- Joins a robot's vertical base joint to its horizontal shoulder joint, and houses the latter's drive.
- Datum: where the two axes cross; z up, y along the horizontal axis.
- Below: turning spigot 71.96 dia, z = -80.3 to -70.3, on a 78 collar; six radial M3 threads at z = -75.3, the first 15° from -y toward -x; a 3 mm pin, 2 proud, at 45°, z = -77.8.
- Side: drive spigot 71.96 dia, y = 73 to 62, behind a 78 cap, y = 76 to 73; six M3 at y = 67.5, the first 15° from -z toward +x; the same pin at 45°, y = 70.5.
- The drive, 66 dia, reaches y = -21; plugs need 15 mm more. Wires from below are held on the axis up to z = -42.
- Sleeves 1 mm thick cover the joints up to z = -70.3 and y = 58, flush with 80 mm barrels.
- Peak torque 54 N m at either joint.
- People touch it. 1,500 a year.

This is a hollow right-angle bend with two machined mouths. Milled from solid it would be mostly chips, and a steel core couldn't be drawn out of the bend. I cast it in A356 in a metal die over a sand core, machine the mouths and paint it white.

The skin runs smoothly from one 80 mm mouth to the other and swells a little behind the drive, where the plugs and wires need room. The wall is 3 mm. At a neck, 54 N m of torsion gives about 54,000 / (2π x 37.5² x 3) = 2 MPa, so strength doesn't set it.

Each mouth ends in a 78 mm neck with a 72 mm bore. The neck lies 1 mm under the skin, which lets the sleeve finish flush. Six countersunk holes keep the M3 heads below the sleeve. One open slot, 3.1 mm wide, takes the pin, so each joint fits in one position only.

The model, in FreeCAD:

```python
"""Shoulder."""

import math
import FreeCAD as App
import Part
from FreeCAD import Vector

SHOULDER_Z = 243.3
J1_Z, J2_Y = 161, 76  # where the joints part
ARM_BAND = 30
BAND_T = 1
WALL = 3
NECK_ROOT = 3
EDGE = 0.3
GAP = 0.5
CLEAR = {3: 3.4}
SINK = 7.2
KEY_SLOT = (6, 3.1, 4.5)
CAP_T = 3
FLANGE_L = 12
COLLAR_Z = -2
FIXED_SCREW_Z, TURNING_SCREW_Z = 8.5, -7
SKIN_D, SPIGOT_D = 80, 72
NECK_D = SKIN_D - 2 * BAND_T
SHOULDER_MOUTH = J1_Z + FLANGE_L - SHOULDER_Z
NEAR_Y = J2_Y + FLANGE_L - ARM_BAND
SHOULDER_ROWS = [(40, SHOULDER_MOUTH, -40, SHOULDER_MOUTH, 80), (40, -61, -40, -57, 80), (40, -49, -44, -14, 84), (40, -40, -45, 44, 86),
                 (47, -40, 6, 43, 84), (54, -40, 45, 40, 80), (NEAR_Y, -40, NEAR_Y, 40, 80)]
X, Y, Z = Vector(1, 0, 0), Vector(0, 1, 0), Vector(0, 0, 1)


def frame(origin, z, x):
    return App.Placement(origin, App.Rotation(x, z.cross(x), z, "ZXY"))


def around(angle, place):
    """The place turned about the z axis."""
    return App.Placement(Vector(), App.Rotation(Z, angle)) * place


def radial(d, z):
    return [around(15 + 60 * k, App.Placement(Vector(d / 2, 0, z), App.Rotation(Y, 90))) for k in range(6)]


def rod(place, d, start, end):
    cylinder = Part.makeCylinder(d / 2, abs(end - start), Vector(0, 0, min(start, end)))
    return cylinder.transformed(place.toMatrix())


def hoops(rows):
    cage = []
    for y0, z0, y1, z1, width in rows:
        hoop = []
        for k in range(24):
            c, s = math.cos(math.radians(15 * k)), math.sin(math.radians(15 * k))
            hoop.append(Vector(s * width / 2, (y0 + y1 + c * (y0 - y1)) / 2, (z0 + z1 + c * (z0 - z1)) / 2))
        cage.append(hoop)
    return cage


def heading(hoop, k):
    return ((hoop[(k + 1) % 24] - hoop[k - 1]) * 8 - (hoop[(k + 2) % 24] - hoop[k - 2])) / 12


def faired(depth):
    """The link's cage with its corners cut twice, moved in by depth."""
    cage = hoops(SHOULDER_ROWS)
    for _ in range(2):
        between = [[(p + q) / 2 for p, q in zip(a, b)] for a, b in zip(cage, cage[1:])]
        eased = [[(p + q * 6 + r) / 8 for p, q, r in zip(a, b, c)] for a, b, c in zip(cage, cage[1:], cage[2:])]
        cage = cage[:1] + [hoop for pair in zip(between, eased + cage[-1:]) for hoop in pair]
    if not depth:
        return cage
    moved = []
    for i, hoop in enumerate(cage):
        middle, mouth = (hoop[0] + hoop[12]) / 2, i in (0, len(cage) - 1)
        normals = [middle - p if mouth else heading(hoop, k).cross(cage[i + 1][k] - cage[i - 1][k]) for k, p in enumerate(hoop)]
        way = math.copysign(depth, sum(n.dot(middle - p) for n, p in zip(normals, hoop)))
        moved.append([p + n.normalize() * way for p, n in zip(hoop, normals)])
    return moved


def quarter(hoop, k, pace):
    """Cubic spline through seven points, with the hoop's heading at both ends."""
    p = (hoop + hoop)[k:k + 7]
    slopes = [heading(hoop, k)] + [(p[i + 1] - p[i - 1]) / 2 for i in range(1, 6)] + [heading(hoop, k + 6)]
    for _ in range(30):  # settles on the slopes that make the curvature continuous
        for i in range(1, 6):
            slopes[i] = ((p[i + 1] - p[i - 1]) * 3 - slopes[i - 1] - slopes[i + 1]) / 4
    inner = [p[i] * 2 - p[i + 1] + (slopes[i] * 2 + slopes[i + 1]) / 3 for i in range(1, 6)]
    poles = [p[0], p[0] + slopes[0] / 3] + inner + [p[6] - slopes[6] / 3, p[6]]
    curve = Part.BSplineCurve()
    curve.buildFromPolesMultsKnots(poles, [4, 1, 1, 1, 1, 1, 4], [float(pace * i) for i in range(7)], False, 3)
    return curve.toShape()


def skin(depth=0):
    wires = [Part.Wire([quarter(hoop, 6 * q, 1 + q % 2) for q in range(4)]) for hoop in faired(depth)]
    return Part.makeLoft(wires, True, False, False, 8)


# place, face, root and screws of each neck
NECKS = [(frame(Vector(0, 0, J1_Z - SHOULDER_Z), -Z, -Y), COLLAR_Z, -FLANGE_L, TURNING_SCREW_Z),
         (frame(Vector(0, J2_Y, 0), -Y, -Z), CAP_T, ARM_BAND - FLANGE_L, FIXED_SCREW_Z)]


def neck_holes(place, screws):
    r, depth = CLEAR[3] / 2, (NECK_D - SPIGOT_D) / 2 + GAP
    half = Part.makePolygon([Vector(0, 0, EDGE), Vector(0, 0, -depth), Vector(r, 0, -depth), Vector(r, 0, r - SINK / 2),
                             Vector(SINK / 2 + EDGE, 0, EDGE), Vector(0, 0, EDGE)])
    hole = Part.Face(half).revolve(Vector(), Z, 360)
    return [hole.transformed((place * p).toMatrix()) for p in radial(NECK_D, screws)]


def key_slot(place, face, root):
    """On the spigot, midway between two radial screws; open at both sides of the neck."""
    length, width, depth = KEY_SLOT[0] + KEY_SLOT[1], KEY_SLOT[1], KEY_SLOT[2]
    mouth = place * around(45, App.Placement(Vector(SPIGOT_D / 2, 0, face), App.Rotation(X, 180 if root > 0 else 0)))
    slot = Part.makeBox(length, width, depth + GAP, Vector(-length / 2, -width / 2, -depth))
    return slot.transformed(mouth.toMatrix())


outside = skin()
room = skin(WALL)
cutters = []
for place, face, root, screws in NECKS:
    way = math.copysign(1, root)
    outside = outside.fuse(rod(place, NECK_D, face, root))
    room = room.cut(rod(place, SKIN_D, face, root + way * NECK_ROOT))
    room = room.fuse(rod(place, SPIGOT_D, face - way * 2, root + way * NECK_ROOT))
    cutters += neck_holes(place, screws) + [key_slot(place, face, root)]

casting = outside.cut(room)
for cutter in cutters:
    casting = casting.cut(cutter)

result = casting
Part.show(result)
```
